This part joins a removable lifting handle to the folding leaf of a hand brake. Take the leaf's underside as z = 0, up positive.

- Above: the leaf's 3 wall, then a block up to z 29.5, share an 18 bore. The bore's mouth is countersunk to 19.6. There is free room up to z 33.
- An M8 screw comes through the leaf's front and the block at z 15 and has to hold the part.
- Below: the handle is a tube 28 outside, 24 inside. A 6 quick pin crosses it 17 from its end, square to the M8 screw.

One person pulls with 245 N, front to back, at the handle's end, 648 below z = 0. The handle comes off for transport without tools, outdoors and with dirty hands. Each brake has four, so 1,600 a year.

The pull gives 245 × 0.648 = 159 N m at the leaf's underside. In a 17.9 shank that is 282 MPa. At the M8 hole about half the moment is left, but the hole takes most of the section, and the stress is about 400 MPa. Structural steel would yield there, so I turn the plug from tempered 42CrMo4 at about 30 HRC.

- Shank: 17.9 by 30, tapped M8 right through at 15, with a 0.8 root radius that the bore's countersink clears.
- Collar: 28 by 4. It lies under the leaf and gives the tube a square seat of its own diameter.
- Spigot: 23.7 by 55, with 0.3 of play in the tube and a 2 chamfer, so a dirty handle still goes on.
- Pin hole: 6.8 for the 6 pin, 17 below the collar, so the two holes need not line up exactly.

The model, in CadQuery:

```python
"""Lower plug. Its collar lies under the leaf at z = 0; the handle goes over the spigot below."""

import cadquery as cq

slip_play = 0.1
spigot_length = 55
spigot_play = 0.3
spigot_lead = 2
plug_pin_hole = 6.8
quick_pin_at = 17
leaf_bottom = -77
leaf_screw_z = -62
shank_d, shank_length, shank_lead, shank_root, lower_collar = 18, 30, 1, 0.8, 4
lower_d = 28
lower_wall = 2
lower_spigot_d = lower_d - 2 * lower_wall - spigot_play

shank = cq.Workplane("XY").circle((shank_d - slip_play) / 2).extrude(shank_length)
collar = cq.Workplane("XY").circle(lower_d / 2).extrude(-lower_collar)
spigot = cq.Workplane("XY").circle(lower_spigot_d / 2).extrude(-(lower_collar + spigot_length))

screw_hole = (
    cq.Workplane("XZ")
    .moveTo(0, leaf_screw_z - leaf_bottom)
    .circle(8 / 2)  # M8
    .extrude(shank_d / 2, both=True)
)
pin_hole = (
    cq.Workplane("YZ")
    .moveTo(0, -lower_collar - quick_pin_at)
    .circle(plug_pin_hole / 2)
    .extrude(lower_d / 2, both=True)
)

plug = (
    shank.union(collar)
    .edges(cq.selectors.RadiusNthSelector(0))
    .edges("<Z")
    .fillet(shank_root)
    .union(spigot)
    .faces("<Z")
    .edges()
    .chamfer(spigot_lead)
    .faces(">Z")
    .edges()
    .chamfer(shank_lead)
    .cut(screw_hole)
    .cut(pin_hole)
)

result = plug
```
